- The end of a laboratory robot's arm, where grippers are bolted on and off, often by renters.
- Datum: the tool face.
- Tool side to ISO 9409-1-50-4-M6: four M6 on a 50 mm circle, a Ø6 dowel hole on the same circle and a Ø31.5 centring recess, here 6.2 mm deep.
- It closes a round sleeve, Ø89 outside with an 82 mm bore, whose end is 7.5 mm behind the face. An inner shoulder starts at 17.2 mm.
- The sleeve has eight countersunk holes for M2.5 × 8 screws, 14 mm behind the face, in pairs 13° either side of the tool bolts' diagonals.
- A Ø72 circuit board mounts behind it on four M2.5 screws, Ø64 circle. Keep metal away from the board's middle.
- Load: a 6 kg tool, and up to 28 Nm from the last joint.
- Spills must not get in past the bolts. 100 a year.

Renters will change tools often, so the M6 threads wear first. I choose 7075 for its strong threads, turn the flange from bar, tap and ream it, and anodise it against scratches and disinfectant.

All the tool's holes are blind. The body is 14 mm thick behind the bolt circle; the threads are 8 mm deep, and about 2.5 mm of metal remains under the drill's point. A spill can't follow a bolt to the electronics.

A spigot of Ø81.95 fits the sleeve's bore, and a thin Ø85 collar seats on its end. The eight M2.5 screws sit radially in the spigot, out of the tool's way. At 28 Nm each carries 28/(0.041 × 8) = 85 N.

The back face ends at 17 mm, just short of the sleeve's shoulder, and has four M2.5 threads for the board. A recess of Ø57 × 3 mm keeps metal clear of the board's middle.

The part in build123d (millimetres):

```python
"""Tool flange. The tool face lies at z = -44 and looks toward -z; z = 0 is the last joint's output face."""

import math
from functools import cache
from types import SimpleNamespace
from build123d import *

PITCH = {2: 0.4, 2.5: 0.45, 3: 0.5, 4: 0.7, 5: 0.8, 6: 1, 8: 1.25}
CORE = {2: 1.6, 2.5: 2.05, 3: 2.5, 4: 3.3, 5: 4.2, 6: 5, 8: 6.8}  # tap drills
SLIP = 0.05  # play of a pilot, off the shaft
LEAD = 0.5  # lead-in chamfer
GAP = 0.5  # between a housing and the link that it turns
LARGE = SimpleNamespace(
    name="Large", d=112, length=114, branch=57, reach=69, band=12, lip_d=108, socket_d=100, wall=4.5, tube_wall=3,
    cap=9, cap_top_d=98, cap_bore=92, cap_wall=3, inlay_d=93, cap_screws=(3, 8, 6, 101), cap_lip=10,
    coupling=(4, 10, 8), screw_edge=6, screw_sunk=0.2, key=(4, 10), tube_pin_angle=180, rim_bore=84, dish=4, output_screws=(6, 16, 8, 54),
    bearing_d=100, bearing=(5, 19), ring_d=72, ring_bore=24, seal=(82, 4), bearing_screws=(4, 20, 8, 92),
    cup_d=62, boss_d=46, boss=6, boss_screws=(6, 16, 10, 36), chamber_d=85.5,  # strain wave gear size 25
    spline_d=85, spline=(36, 46), spline_screws=(4, 16, 16, 75), web=7, web_bore=66, hub_shift=3, input_seal=(28, 4),
    support_d=88, support=(57, 89.5), shield=4, motor_screws=(3, 16, 3, 82), tie_screws=(3, 50, 4, 81.5), tie_angle=45,
    lead=[(32.5, 87.5), (40, 95), (40, 105.5)], lead_d=4, support_notch=None,  # the motor's lead (r, z) leaves through the end shield
    stator_d=76, stator=(60.5, 84.5), winding_d=67, winding=3, rotor_d=44, rotor_bore=28,
    ball=(20, 32, 7, 23.8), balls=(50, 85.5), nose_d=19, shaft_bore=15,  # bearings 6804
    tube=(14, 10), tube_ball=(12, 18, 4, 14.4), hub_flats=30, ring_screws=(2, 5, 3, 23),  # bearing 6701
    brake_d=72, brake=11, brake_pilot=60, disc_d=52, post=7, circlip=(18, 1.2),  # DIN 471 19
    # N m. The motor's 2 and 2.7 give 150 and 202 through 100:1 at 75%; the gear bears 140 on average and 204 repeatedly
    rated=140, peak=200,
)
SMALL = SimpleNamespace(
    name="Small", d=90, length=93, branch=45, reach=53.5, band=8, lip_d=87, socket_d=77, wall=4, tube_wall=2.5,
    cap=6, cap_top_d=82, cap_bore=76, cap_wall=2.5, inlay_d=76, cap_screws=(2, 6, 6, 83), cap_lip=8,
    coupling=(3, 10, 12), screw_edge=4.2, screw_sunk=0, key=(3, 10), tube_pin_angle=90, rim_bore=64, dish=2.5, output_screws=(3, 12, 8, 45),
    bearing_d=80, bearing=(4, 15), ring_d=56, ring_bore=16, seal=(65, 3), bearing_screws=(3, 16, 6, 73),
    cup_d=43, boss_d=32, boss=4, boss_screws=(4, 12, 8, 24), chamber_d=65,  # strain wave gear size 17
    spline_d=60, spline=(30, 37), spline_screws=(3, 12, 12, 54), web=5.5, web_bore=46, hub_shift=2, input_seal=(23, 3),
    support_d=64, support=(46, 64), shield=4.5, motor_screws=(3, 16, 3, 56), tie_screws=(3, 35, 3, 56), tie_angle=90,
    lead=[(23, 59.5), (36, 59.5), (36, 79.5)], lead_d=3, support_notch=6.5,  # it leaves through the support's rim
    stator_d=50, stator=(50, 58), winding_d=46, winding=3, rotor_d=29, rotor_bore=21,
    ball=(17, 26, 5, 19.9), balls=(41, 62), nose_d=16, shaft_bore=13,  # bearings 6803
    tube=(12, 8), tube_ball=(10, 15, 4, 12.2), hub_flats=25, ring_screws=(2, 5, 3, 21),  # bearing 6700
    brake_d=64, brake=11, brake_pilot=44, disc_d=36, post=8, circlip=(15.2, 1),  # DIN 471 16
    rated=21, peak=28,  # N m: 0.3 at the motor, 100:1, 70% efficient
)
BRAKE_HUB, HEAD_EAR, WAVE_SPRING = 11, 1.5, 1.5  # the hub's length, the read head's ears and the spring as fitted
REGISTER, MOTOR_GRIP = 1.5, 9  # depth of the brake's and the read head's pilots; end shield and brake flange under a screw
for j in (LARGE, SMALL):
    j.neck_d = j.d - 1
    j.spigot = j.band + GAP
    j.web_top = j.spline[1] + j.web
    j.shield_top = j.support[1] + j.shield
    j.shield_rim = j.shield_top + REGISTER
    j.screw_seat = j.support[1] + MOTOR_GRIP
    j.brake_top = j.shield_top + j.brake
    j.wave_hub = tuple(z - j.hub_shift for z in j.spline)
    j.seal_z = j.balls[0] - WAVE_SPRING - j.input_seal[1]
    j.hub_top = j.shield_top + BRAKE_HUB
    j.shaft_end = j.hub_top - 5
    j.tube_ball_z = j.shaft_end + 0.2
    j.tube_end = j.hub_top + 4
    j.tube_root = j.tube[0] - 0.5
    j.board = j.brake_top + HEAD_EAR + j.post
    j.coupling_angles = [(k + 0.5) * 360 / j.coupling[2] for k in range(j.coupling[2])]
BOARD_T = 1.6
TOOL = SimpleNamespace(**{**vars(SMALL), "socket_d": 82, "rim_bore": 69, "key": (3, 8)})  # the tool end's long, turned socket
TOOL_FACE, TOOL_SLEEVE, TOOL_COLLAR = 44, 36.5, (85, 1.5)
TOOL_BOSS_D = 71
TOOL_BOLTS, TOOL_RECESS, TOOL_DOWEL = (6, 8, 4, 50), (31.5, 6.2), 6  # ISO 9409-1-50-4-M6
TOOL_ROWS, TOOL_SCREW = (12.5, 30), (2.5, 8)
TOOL_ANGLES = [45 + 90 * k + side * 13 for k in range(4) for side in (-1, 1)]
TOOL_BACK = 27
TOOL_BOARD_POSTS = (2.5, 6, 4, 64)
FLIP = Rot(180, 0, 0)


def ring(count, circle, z=0, start=0):
    """Places on a bolt circle."""
    return [Rot(0, 0, start + 360 * k / count) * Pos(circle / 2, 0, z) for k in range(count)]


def radial(angles, r, z):
    """Places on a cylinder, with their z pointing outward."""
    return [Rot(0, 0, a) * Pos(r, 0, z) * Rot(0, 90, 0) for a in angles]


def outline(points, plane=Plane.XY):
    """A sketch through corners (x, y) or (x, y, radius)."""
    with BuildSketch(plane) as sketch:
        area = sum(a[0] * b[1] - b[0] * a[1] for a, b in zip(points, [*points[1:], points[0]]))
        Polygon(*[p[:2] for p in points][:: 1 if area > 0 else -1], align=None)
        for x, y, *r in points:
            if r and r[0]:
                fillet(sketch.vertices().sort_by_distance((x, y, 0))[0], r[0])
    return sketch.sketch


def half_section(points):
    """The sketch of a turned piece, through corners (diameter, z) or (diameter, z, chamfer)."""
    corners, plain = [], [Vector(p[0] / 2, p[1]) for p in points]
    for k, (p, here) in enumerate(zip(points, plain)):
        sides = (plain[k - 1], plain[(k + 1) % len(plain)])
        corners += [here + (side - here).normalized() * p[2] for side in sides] if len(p) > 2 else [here]
    return outline([(c.X, c.Y) for c in corners], Plane.XZ)


@cache
def turned(*points):
    with BuildPart() as part:
        revolve(half_section(points), Axis.Z)
    return part.part


def drill_point(d):
    return d / 2 / math.tan(math.radians(59))


def drilled(d, depth):
    """A blind hole that ends in the drill's point."""
    return turned((0, 0), (d, 0), (d, -depth), (0, -depth - drill_point(d)))


def tapped(m, screw_in):
    """A blind thread for a screw that goes in so far."""
    thread, core = screw_in + 1.5 * PITCH[m], screw_in + 3.5 * PITCH[m]
    return turned((0, 0), (m, 0), (m, -thread), (CORE[m], -thread), (CORE[m], -core), (0, -core - drill_point(CORE[m])))


def cut(tool, places):
    """A pattern of holes in the piece that is being built."""
    add([place * tool for place in places], mode=Mode.SUBTRACT)


def tool_screws(row):
    return radial(TOOL_ANGLES, SMALL.neck_d / 2 - 0.1, -TOOL_ROWS[row])


j, (collar_d, collar), (recess_d, recess), (m, depth, count, circle) = TOOL, TOOL_COLLAR, TOOL_RECESS, TOOL_BOLTS
with BuildPart() as part:
    revolve(half_section([
        (0, recess - TOOL_FACE), (recess_d, recess - TOOL_FACE), (recess_d, -TOOL_FACE, 1), (TOOL_BOSS_D, -TOOL_FACE, 1), (TOOL_BOSS_D, -TOOL_SLEEVE - collar),
        (collar_d, -TOOL_SLEEVE - collar, LEAD), (collar_d, -TOOL_SLEEVE), (j.socket_d - SLIP, -TOOL_SLEEVE), (j.socket_d - SLIP, -TOOL_BACK, LEAD),
        (57, -TOOL_BACK, LEAD), (57, -TOOL_BACK - 3), (0, -TOOL_BACK - 3)]), Axis.Z)
    cut(tapped(m, depth - 1.5), [p * FLIP for p in ring(count, circle, -TOOL_FACE, 45)])
    cut(drilled(TOOL_DOWEL, recess + 0.8), [Pos(circle / 2, 0, -TOOL_FACE) * FLIP])
    cut(tapped(TOOL_SCREW[0], TOOL_SCREW[1]), tool_screws(1))
    m, length, count, circle = TOOL_BOARD_POSTS
    cut(tapped(m, length - BOARD_T), ring(count, circle, -TOOL_BACK))

result = part.part
```
